- The last piece of a robot arm: grippers bolt to it.
- Datum: the tool face, z = 0, with z into the arm.
- Tool side to ISO 9409-1-50-4-M6: Ø63 spigot, Ø31.5 recess free for 10 mm, four M6 on a 50 mm circle, Ø6 pin hole. A 3 mm rubber disc lies beneath the free recess.
- The surrounding body has a Ø70 bore from z = 8.2 and a floor at z = 25.5.
- Behind that 4.5 mm floor, the wrist output has six M4 threads, 7 mm deep, on a 24 mm circle at 0, 45, 135, 180, 225 and 315°. The floor has a Ø4 dowel hole at 90° on a 26 mm circle. The output's Ø18 pilot fills a hole in the middle of the floor and ends flush with it, at z = 25.5.
- Eight M3 screw heads stand on the floor on a 34 mm circle, first at 22.5°. With their Ø7 washers they are 3.5 mm high.
- A ring-shaped circuit board with a Ø36.5 hole lies from z = 19.9 to 21.5.
- A cable leaves the axis at the floor, toward 270°.
- 5 kg load, 36 N m peak. IP66.
- 500 a year.

The load should go straight into the wrist output, not through the thin body around it. A Ø35 boss therefore reaches through the board's hole to the floor. Six M4 x 16 screws run from the recess through boss and floor, and enter the output by 5.5 mm.

I turn the piece from 6061-T6 bar, mill the holes and the cable slot, and anodise it. At this volume bar needs no tooling.

The recess is 13 mm deep: 10 mm for the tool and 3 mm for the sealing disc that covers the screw heads. A Ø69.97 pilot with an O-ring centres the flange and seals the Ø70 bore. The Ø72 rim ends at 8 mm, 0.2 mm short of the body, so the boss seats first. With a flat end, though, the boss would also meet the end of the output's pilot with no gap, and a pilot 0.1 mm too long would hold it off the floor. The end of the boss therefore has a relief of Ø18.5, 0.3 mm deep.

A Ø13 pocket and a 6 mm slot lead the cable sideways, where no screw stands. A pressed dowel opposite sets the angle. Ø8 pockets clear the M3 heads.

CAD program (CadQuery, mm):

```python
"""Tool flange. Its pilot centres it in the tool body, a dowel clocks it, and its boss is bolted through the body's floor to the joint's output"""

from math import cos, radians, sin
import cadquery as cq


class Bolts:
    """A circle of screws or pins: thread size, count, pitch circle and the angle of the first."""

    def __init__(self, m, count, pcd, start=0, uneven=()):
        self.m, self.pcd = m, pcd
        # all their angles, where they aren't evenly spaced
        self.angles = uneven or [start + 360 * k / count for k in range(count)]

    @property
    def spots(self):
        return [polar(self.pcd / 2, angle) for angle in self.angles]


def polar(r, angle):
    return r * cos(radians(angle)), r * sin(radians(angle))


TOOL_REACH = 96.7  # from the wrist 2 axis to the tool face
FIT = 0.03  # clearance of pilots, off the shaft
PRESS = 0.02  # interference of dowels
LEAD_IN = 0.4
GAP = 1  # between parts that turn past each other
PITCH = {2: 0.4, 2.5: 0.45, 3: 0.5, 4: 0.7, 5: 0.8, 6: 1}
CLEAR = {2: 2.2, 2.5: 2.9, 3: 3.4, 4: 4.3, 5: 5.5, 6: 6.4, 8: 9}

# The small joint
STEP = 110.7  # between the origins of two coupled housings
SEAT_X, PORT_WALL = 44, 4.5
COUPLING, SPOT_D = Bolts(3, 8, 34, 22.5), 8
CORD = 1  # of the O-rings on spigots, pilots and collars
FACE_Z = SEAT_X - STEP

ISO_BOLTS, ISO_THREAD_DEPTH, ISO_PIN, ISO_PIN_DEPTH = Bolts(6, 4, 50, 45), 8, Bolts(6, 1, 50, 180), 6.2
ISO_RECESS_D, ISO_RECESS_DEPTH, ISO_SPIGOT_D, ISO_SPIGOT_LEN = 31.5, 10, 63, 6.5
FLANGE_D = 72
FLANGE_T = 8
TOOL_BORE, FLANGE_FLOOR, FLANGE_BOSS_D, RECESS_PLUG_T = 70, 12.5, 35, 3
CABLE_WAY_D, CABLE_WAY_W, CABLE_WAY_DEPTH = 13, 6, 11  # in the flange's boss
PILOT_RELIEF_D, PILOT_RELIEF_DEPTH = 18.5, 0.3  # in the end of the boss, so that it seats on the floor and not on the output's pilot
FLANGE_BOLTS = Bolts(4, 6, 24, uneven=(0, 45, 135, 180, 225, 315))  # from the recess into the output of wrist 3
FLANGE_BOLT_GRIP = 6
FLANGE_BOLT_SINK_D = 7.3
FLANGE_DOWEL = Bolts(4, 1, 26, 90)
FLANGE_DOWEL_IN = 6
TOOL_FACE_Z = -TOOL_REACH - FACE_Z  # from the body's face on the wrist output; the part's own heights count from the tool face
FLANGE_LEN, FLANGE_GROOVE_Z = -PORT_WALL - TOOL_FACE_Z, (FLANGE_T + FLANGE_FLOOR) / 2


def spigot_groove(d, z):
    """O-ring groove round a spigot, centred on z: the cord is squeezed by a fifth."""
    width = 1.4 * CORD
    return (
        cq.Workplane("XY", origin=(0, 0, z - width / 2))
        .circle((d + 1) / 2)
        .circle((d - 1.6 * CORD) / 2)
        .extrude(width)
    )


def drill(bolts, z, depth, d=None):
    """Holes from height z, upward or (depth < 0) downward: clearance holes, unless a diameter is given."""
    return (
        cq.Workplane("XY", origin=(0, 0, z))
        .pushPoints(bolts.spots)
        .circle((d or CLEAR[bolts.m]) / 2)
        .extrude(depth)
    )


def turned_tool_flange():
    recess, pilot, way_z = ISO_RECESS_DEPTH + RECESS_PLUG_T, TOOL_BORE - FIT, FLANGE_LEN - CABLE_WAY_DEPTH
    relief_z = FLANGE_LEN - PILOT_RELIEF_DEPTH
    profile = [
        (0, recess),
        (ISO_RECESS_D / 2, recess),
        (ISO_RECESS_D / 2, 0.5),
        (ISO_RECESS_D / 2 + 0.5, 0),
        (ISO_SPIGOT_D / 2 - 0.8, 0),
        (ISO_SPIGOT_D / 2, 0.8),
        (ISO_SPIGOT_D / 2, ISO_SPIGOT_LEN),
        (FLANGE_D / 2 - 0.5, ISO_SPIGOT_LEN),
        (FLANGE_D / 2, ISO_SPIGOT_LEN + 0.5),
        (FLANGE_D / 2, FLANGE_T),
        (pilot / 2, FLANGE_T),
        (pilot / 2, FLANGE_FLOOR - LEAD_IN),
        (pilot / 2 - LEAD_IN, FLANGE_FLOOR),
        (FLANGE_BOSS_D / 2, FLANGE_FLOOR),
        (FLANGE_BOSS_D / 2, FLANGE_LEN - LEAD_IN),
        (FLANGE_BOSS_D / 2 - LEAD_IN, FLANGE_LEN),
        (PILOT_RELIEF_D / 2, FLANGE_LEN),
        (PILOT_RELIEF_D / 2, relief_z),
        (CABLE_WAY_D / 2 + LEAD_IN, relief_z),
        (CABLE_WAY_D / 2, relief_z - LEAD_IN),
        (CABLE_WAY_D / 2, way_z),
        (0, way_z),
    ]
    return (
        cq.Workplane("XZ")
        .polyline(profile)
        .close()
        .revolve(360, (0, 0, 0), (0, 1, 0))
        .cut(spigot_groove(TOOL_BORE, FLANGE_GROOVE_Z))
    )


cable_way = cq.Workplane("XY", origin=(0, 0, FLANGE_LEN)).box(
    CABLE_WAY_W, FLANGE_BOSS_D, CABLE_WAY_DEPTH, centered=(True, False, False)
).translate((0, -FLANGE_BOSS_D, -CABLE_WAY_DEPTH))

flange = (
    turned_tool_flange()
    # Blind threads, drilled two pitches deeper
    .cut(drill(ISO_BOLTS, 0, ISO_THREAD_DEPTH, ISO_BOLTS.m))
    .cut(drill(ISO_BOLTS, 0, ISO_THREAD_DEPTH + 2 * PITCH[ISO_BOLTS.m], ISO_BOLTS.m - PITCH[ISO_BOLTS.m]))
    .cut(drill(ISO_PIN, 0, ISO_PIN_DEPTH, ISO_PIN.m))
    .cut(drill(FLANGE_BOLTS, 0, FLANGE_LEN))
    .cut(drill(FLANGE_BOLTS, 0, FLANGE_LEN - FLANGE_BOLT_GRIP, FLANGE_BOLT_SINK_D))
    .cut(drill(FLANGE_DOWEL, FLANGE_LEN, -FLANGE_DOWEL_IN, FLANGE_DOWEL.m - PRESS))
    .cut(drill(COUPLING, FLANGE_LEN, -(COUPLING.m + GAP), SPOT_D))  # over the heads of the body's screws
    .cut(cable_way)
)

result = flange
```
